- 160 a year, four on each drone.
- Hinged flap at the wing's trailing edge, moving 20° each way. One design must serve both wings.
- Datum: hinge axis, at mid thickness; mm.
- The wing's outer faces lie 6.7 from the axis on each side and close at 6.3° each to an edge 2 thick, 52 behind the axis. The flap continues them.
- A bay 709 long holds two flaps in line. The wing's closing strip stands 8 ahead of the axis.
- Two hinge points, 250 apart: shank 4.5 thick, ending 18 from the axis, knuckle 5.4 across and 5.2 wide.
- Control horn at mid length: tongue 3 thick, from 5.5 to 18.5 behind the axis, reaching 7.7 up from the flap's underside. Rod force 24 N at 20 from the axis.
- Air load: 1 kPa. Sun and rain.

The section is the same all along, so the flap can be sawn from a spruce strip moulded to profile, then routed, drilled and painted. Solid spruce weighs about 75 g here (165 cm³ at 0.45 g/cm³), takes glued hinge shanks well and needs no skin or core.

Each flap is 350 mm long, which leaves 3 mm at both ends and between the two. The nose is round about the hinge with a radius of 6.7 mm, so the gap to the closing strip stays at 1.3 mm through the whole travel.

The hinges stand 50 mm in from the ends. Each has a pocket 7 mm wide for its knuckle and a 4.6 mm hole that ends 19 mm behind the axis, 14.5 mm below the pocket's floor. The horn's slot is 3.1 mm wide, lies at mid length and stops 8.2 mm above the underside, which leaves at least 0.9 mm of wood over it. Cut right through, it would fail in rain: the tongue ends 1.7 to 4.7 mm below the upper face, and would leave an open pit there with end grain in its walls. Hinges and horn lie symmetrically about mid length, so the same piece serves port and starboard.

The part in CadQuery (millimetres):

```python
"""Aileron."""

import math
import cadquery as cq

GLUE = 0.1
SKIN = 1
UPPER = [(0, 0), (0, 0.045), (0.12, 0.095), (0.375, 0.1), (0.625, 0.06)]
LOWER = [(0, 0), (0, -0.025), (0.04, -0.05), (0.15, -0.051), (0.25, -0.045)]
BREAK_Y = 615
ROOT_LE = 184
ROOT_CHORD = 403
TIP_Y, TIP_LE, TIP_CHORD = 1880, 106, 163
SWEEP = math.degrees(math.atan((TIP_LE - TIP_CHORD - ROOT_LE + ROOT_CHORD) / (TIP_Y - BREAK_Y)))  # of the trailing edge
UP_SLOPE, DOWN_SLOPE = (math.degrees(math.atan(abs(s[-1][1]) / (1 - s[-1][0]) / math.cos(math.radians(SWEEP)))) for s in (UPPER, LOWER))
WEDGE = (UP_SLOPE + DOWN_SLOPE) / 2
SURFACE_CHORD = 52
NOSE_R = SURFACE_CHORD * math.sin(math.radians(WEDGE)) + SKIN
AILERON_L = 350
HINGE_IN = 50
HINGE_D, HINGE_L, HINGE_POCKET = 4.5, 18, (7, 4.5)  # hinge point; the pocket's width, and its depth behind the axis
HORN_T = 3
HORN_SLOT = (-20, -4)


def polar(radius, angle):
    return radius * math.cos(math.radians(angle)), radius * math.sin(math.radians(angle))


def blind(d, length, y):
    """A drilled hole, with the drill's point beyond its end."""
    return (
        cq.Workplane("XY", origin=(0, y, 0))
        .polyline([(0, 0), (0, d / 2), (-length, d / 2), (-length - 0.3 * d, 0)])
        .close()
        .revolve(360, (0, 0), (1, 0))
    )


def about(middle, size):
    return middle - size / 2, middle + size / 2


def horn_place(tool):
    """Square to a surface's underside."""
    return tool.rotate((0, 0, 0), (0, 1, 0), WEDGE)


def hinge_places(length):
    return about(0, length - 2 * HINGE_IN)


def wedge(length):
    """Round about the hinge, with flat faces to an edge as thick as the wing's."""
    touch, edge = polar(NOSE_R, 90 + WEDGE), (-SURFACE_CHORD - SKIN * math.sin(math.radians(WEDGE)), polar(SKIN, WEDGE)[0])
    return (
        cq.Workplane("XZ")
        .moveTo(*touch)
        .lineTo(*edge)
        .lineTo(edge[0], -edge[1])
        .lineTo(touch[0], -touch[1])
        .threePointArc((NOSE_R, 0), touch)
        .close()
        .extrude(length / 2, both=True)
    )


def hinge_seat(y):
    """The pocket for a hinge's knuckle and the hole for its shank."""
    pocket = (
        cq.Workplane("XY")
        .box(20, HINGE_POCKET[0], 20)
        .edges("|Z")
        .fillet(1.6)
        .translate((10 - HINGE_POCKET[1], y, 0))
    )
    return horn_place(pocket).union(blind(HINGE_D + GLUE, HINGE_L + 1, y))


def horn_slot(top):
    slot = (
        cq.Workplane("XY", origin=(sum(HORN_SLOT) / 2, 0, -10))
        .slot2D(HORN_SLOT[1] - HORN_SLOT[0], HORN_T + GLUE)
        .extrude(10 + top)
    )
    return horn_place(slot)


HORN_SLOT_TOP = 1.5  # over the axis: past the tongue's end, but short of the upper face, to keep rain out


def surface(length):
    flap = wedge(length)
    for y in hinge_places(length):
        flap = flap.cut(hinge_seat(y))
    return flap.cut(horn_slot(HORN_SLOT_TOP))


def make_aileron():
    return surface(AILERON_L)


result = make_aileron()
```
